Needed: the pivot pin for either end of a robot's drive rod. It is held in a lever on one side only. Depths run from the lever's outer face.

- Lever: 35 mm bore, 0 to 60, chamfered 1 mm at its outer face, with two M5 threads on a 48 mm circle in that face. At one of the two places this face lies in a recess of 64 mm diameter and 20 mm depth.
- There a 12 mm cover fills the recess above the pin, held by one central M5 screw.
- Spacer: 60 to 75. Pair of taper rollers with ring and shim, 35 mm bore: 75 to 117.
- Locknut M35 × 1.5, 9 mm wide, from 117. A cap's floor lies at 129.5.
- Load: 40 kN across the pin at the middle of the bearings, at the drive's peak torque. Pins are checked after a crash.
- One pin for both places, fitted and drawn from the lever's side.
- 400 a year.

The pin is a cantilever, so bending at the lever's inner face decides the steel. The bearings' middle lies 36 mm beyond that face: 40 kN × 36 mm = 1.44 kN·m. On a 34.98 mm shank this gives about 343 MPa. Mild steel would yield; 42CrMo4, bought heat-treated, bears roughly 650 MPa.

The shank keeps one diameter from head to relief, so it can be ground in one pass and slides through lever, spacer and bearings by hand. The locknut then clamps all of them against the head. Between shank and thread is a 4 mm relief, where the grinding wheel runs out. Under the head the wheel leaves a small radius, which must stay below the 1 mm chamfer of the lever's bore.

The head is 62 mm across and 8 mm thick. It fits the recess and leaves the cover its 12 mm. Two countersunk M5 screws stop it from turning. Every pin has the central M5 thread, though only one place needs the cover, since the same thread serves to draw the pin.

The model, in build123d:

```python
"""Drive pin. The lever's outer face is z = 0; the head stands above it, and depths run toward -Z."""

import math
from types import SimpleNamespace as Sizes
from build123d import *

def polar(radius, angle, about=(0, 0)):
    return (about[0] + radius * math.cos(math.radians(angle)), about[1] + radius * math.sin(math.radians(angle)))


def bolt_circle(d, count, start=0, about=(0, 0)):
    return [polar(d / 2, start + 360 * k / count, about) for k in range(count)]


LINK_GAP = 5
LEAD_IN = 1
CLOSE = 0.02
FINE_PITCH = 1.5
PITCH = {3: 0.5, 4: 0.7, 5: 0.8, 6: 1, 8: 1.25, 10: 1.5, 12: 1.75, 16: 2, 20: 2.5}
CORE = {3: 2.5, 4: 3.3, 5: 4.2, 6: 5, 8: 6.8, 10: 8.5, 12: 10.2, 16: 14, 20: 17.5}
CLEAR = {3: 3.4, 4: 4.5, 5: 5.5, 6: 6.6, 8: 9, 10: 11, 12: 13.5, 16: 17.5, 20: 22}
COUNTERSINK = 2.24  # ISO 10642, times d
DRIVE_EYE = Sizes(d=35, outer=62, wide=18, cup=14, cage=59, between=6, stack=42, land=44, neck=56, neck_l=10, width=60, nut=(52, 9), pitch=1.5, cap=90, cap_t=8, screws=bolt_circle(76, 4, 45),
                  lever=60, head=62, head_screws=bolt_circle(48, 2))
PIN_HEAD_T = 8
PIN_END = 2.5
RELIEF_W = 4
UP = (Align.CENTER, Align.CENTER, Align.MIN)


def chamfered(profile):
    """The corners (r, z) of a half section given as (diameter, z) or (diameter, z, chamfer)."""
    points, out = [Vector(p[0] / 2, p[1]) for p in profile], []
    for k, (corner, given) in enumerate(zip(points, profile)):
        sides = (points[k - 1], points[(k + 1) % len(points)])
        out += [corner + (side - corner).normalized() * given[2] for side in sides] if len(given) > 2 else [corner]
    return [(p.X, p.Y) for p in out]


def half_section(profile):
    return Face(Wire.make_polygon([(r, 0, z) for r, z in chamfered(profile)]))


def turned(profile, at=Location(), mode=Mode.ADD):
    """Revolves a half section about the Z axis of at."""
    revolve(at * half_section(profile), Axis.Z.located(at), mode=mode)


def holes(spots, d, z0, z1, plane=Plane.XY):
    """Round holes at spots, from z0 to z1 along the plane's normal."""
    with Locations(plane), Locations(*[(x, y, min(z0, z1)) for x, y in spots]):
        Cylinder(d / 2, abs(z1 - z0), align=UP, mode=Mode.SUBTRACT)


def tapped(spots, d, z0, z1, plane=Plane.XY, fine=False, beyond=3):
    """Blind threads from the face at z0 to z1, drilled some pitches beyond."""
    pitch, core = (FINE_PITCH, d - FINE_PITCH) if fine else (PITCH[d], CORE[d])
    holes(spots, d, z0, z1, plane)
    holes(spots, core, z1, z1 + math.copysign(beyond * pitch, z1 - z0), plane)


def countersunk(spots, d, z0, z1, plane=Plane.XY):
    """Clearance holes from z0 to z1, countersunk at z0."""
    cone = z0 + math.copysign((COUNTERSINK * d - CLEAR[d]) / 2, z1 - z0)
    for spot in spots:
        turned([(0, z0), (COUNTERSINK * d, z0), (CLEAR[d], cone), (CLEAR[d], z1), (0, z1)], plane.location * Pos(*spot), Mode.SUBTRACT)


def threaded_end(kit, shank, nut_at):
    """From the bearing seat over the relief and the locknut's thread to the end of a pin."""
    root, end = kit.d - 1.6 * kit.pitch, -nut_at - kit.nut[1] - PIN_END
    return [(shank, RELIEF_W - nut_at), (root, RELIEF_W - nut_at), (root, -nut_at), (kit.d, -nut_at), (kit.d, end, kit.pitch), (0, end)]


def eye_nut_at(eye):
    return eye.lever + LINK_GAP + eye.neck_l + eye.stack


def eye_pin_profile(eye, stock=0):
    """It slides in by hand. The locknut clamps head, lever, spacer and inner rings together."""
    d = eye.d - CLOSE + 2 * stock
    return [(0, PIN_HEAD_T), (eye.head, PIN_HEAD_T, LEAD_IN), (eye.head, 0), (d, 0), *threaded_end(eye, d, eye_nut_at(eye))]


profile = eye_pin_profile(DRIVE_EYE)
screws = DRIVE_EYE.head_screws
plugged = True

with BuildPart() as pin:
    turned(profile)
    countersunk(screws, 5, PIN_HEAD_T, 0)
    if plugged:
        tapped([(0, 0)], 5, PIN_HEAD_T, PIN_HEAD_T - 14)

result = pin.part
```
